A motor's front bearing has to be held in its cast-iron hub against a push of 600 N towards the rear. Distances are from the bearing's rear face.

- Bearing outer ring: 83 mm inside, 100 mm outside. It stands 0.25 mm out of the hub, or as little as 0.13 mm if the bearing is narrow, and must be clamped in either case.
- Hub: four M5 threads on a 118 mm circle, each in a rib whose end face reaches a diameter of 133 mm. Between the ribs the hub is hollow.
- The shaft in the middle is up to 62 mm across, and turns with the bearing's inner ring.
- Live windings begin 14 mm behind the bearing; keep 3.5 mm of air to them, screw heads included.
- 1,500 a year.

A flat ring does the job, so it is laser-cut from 5 mm S235 plate, tumbled and zinc-plated. No shape needs machining.

The 88 mm bore leaves a contact about 5 mm wide on the bearing's outer ring, inside its broken edge, and stays clear of the inner ring and the shaft. The outside is 132 mm, which brings the rim over the ribs beyond the screws.

That rim matters as the screws are tightened. The plate dishes until it closes the 0.25 mm gap over the 16 mm between bearing and rim. Its bending stress at the bore is then about 206,000 × 2.5 × (0.25 / 16) / 44 = 183 MPa, below the yield of 235 MPa, and the ribs support it from there on. The bearing is pressed with several kilonewtons by then, far above 600 N.

Plate and M5 heads together take 10 mm, so 4 mm of air stays to the windings. The holes are 5.5 mm.

The model, in CadQuery:

```python
"""Bearing retainer."""

import cadquery as cq
from math import cos, radians, sin

CLEARANCE = {3: 3.4, 4: 4.5, 5: 5.5, 6: 6.6}
FRONT_SHOULDER_D = 88
RETAINER_D, RETAINER_T, RETAINER_PCD = 132, 5, 118
RETAINER_THREAD = 5


def polar(r, angle):
    return r * cos(radians(angle)), r * sin(radians(angle))


def bolt_circle(pcd, count=4, first=45):
    return [polar(pcd / 2, first + k * 360 / count) for k in range(count)]


retainer = (
    cq.Workplane("XY")
    .circle(RETAINER_D / 2)
    .circle(FRONT_SHOULDER_D / 2)
    .pushPoints(bolt_circle(RETAINER_PCD))
    .circle(CLEARANCE[RETAINER_THREAD] / 2)
    .extrude(RETAINER_T)
)

result = retainer
```
